An operator pours screws into a feeder through a hole in its top deck. We need the flap that closes it. Take x from the feeder's back and y from its middle. The hole spans x 12 to 95 and y -85 to 85. A lid begins at x 105. The hinge is 75 mm long with its axis at y 98; its moving leaf lies 2 mm above the deck and covers y 78 to 94.5. At the other end a safety switch stands on the deck from y -95 outward. Its magnet rides on the flap, held from above by two M4 screws at x 42.5 and 64.5, y -72, with its front edge at y -92. The flap is lifted by hand and must lie flat by its own weight while the feeder shakes. 20 per year.

The leaf sits 2 mm above the deck, so a flat 2 mm sheet fills the step exactly and can be spot welded to it. I use DC01, laser cut and painted. The flap weighs about 0.28 kg, light enough for one finger, but on a plain sheet a finger finds no hold: the sheet lies flat on the deck, and at its free end only the switch's magnet stands up, which is no handle. So a third hole, 4.5 mm wide at x 53.5, y -40, takes a knob up to 15 mm high, held by an M4 screw from below. The screw's head hangs in the filling hole, clear of the deck. It is set with thread locker, so that it can't shake loose and drop into the feeder.

It measures 97 x 186 mm with 4 mm corners. That covers the hole by 7 mm on three sides and 9 mm at the hinge, and leaves 3 mm to the lid. The free edge ends at y -92, level with the magnet, so the flap stays 3 mm away from the switch and the magnet still faces it closely.

The magnet's screws need more thread than 2 mm of sheet offers. Two 5.4 mm holes take self-clinching M4 nuts, drilled in a jig after cutting. No edge is folded, since the flap rests on the deck all round.

The model, in FreeCAD:

```python
"""Fill flap, as it lies shut. x and y are the brief's; z counts from the underside of the 2 mm deck."""

import FreeCAD as App
import Part
from FreeCAD import Vector

Z = Vector(0, 0, 1)
BOTH = (-1, 1)
CLINCH_HOLE = {3: 4.2, 4: 5.4}
SHEET = 2  # thickness of the flap, and of the deck under it
FLAP_X = (5, 102)
FLAP_Y = (-92, 94)
KNOB_AT = (53.5, -40)  # over the filling hole, which leaves room for the screw's head
KNOB_HOLE = 4.5  # clears M4
INTERLOCK_HOLES = [(s * 11, 20) for s in BOTH]
ON_MAGNET = Vector(sum(FLAP_X) / 2, FLAP_Y[0], 2 * SHEET)


def at_z(points, z):
    return [Vector(x, y, z) for x, y in points]


def drill(shape, points, way, d, depth):
    """A hole with a flat end, or through."""
    return shape.cut([Part.makeCylinder(d / 2, depth, p, way) for p in points])


def clinch(shape, points, way, m):
    """Hole in sheet for a self-clinching nut."""
    return drill(shape, points, way, CLINCH_HOLE[m], SHEET)


flap = Part.makeBox(FLAP_X[1] - FLAP_X[0], FLAP_Y[1] - FLAP_Y[0], SHEET, Vector(FLAP_X[0], FLAP_Y[0], SHEET))
flap = flap.makeFillet(4, [e for e in flap.Edges if e.BoundBox.ZLength > SHEET / 2])
flap = clinch(flap, [ON_MAGNET + point for point in at_z(INTERLOCK_HOLES, 0)], -Z, 4)
flap = drill(flap, at_z([KNOB_AT], 2 * SHEET), -Z, KNOB_HOLE, SHEET)

result = flap
Part.show(result)
```
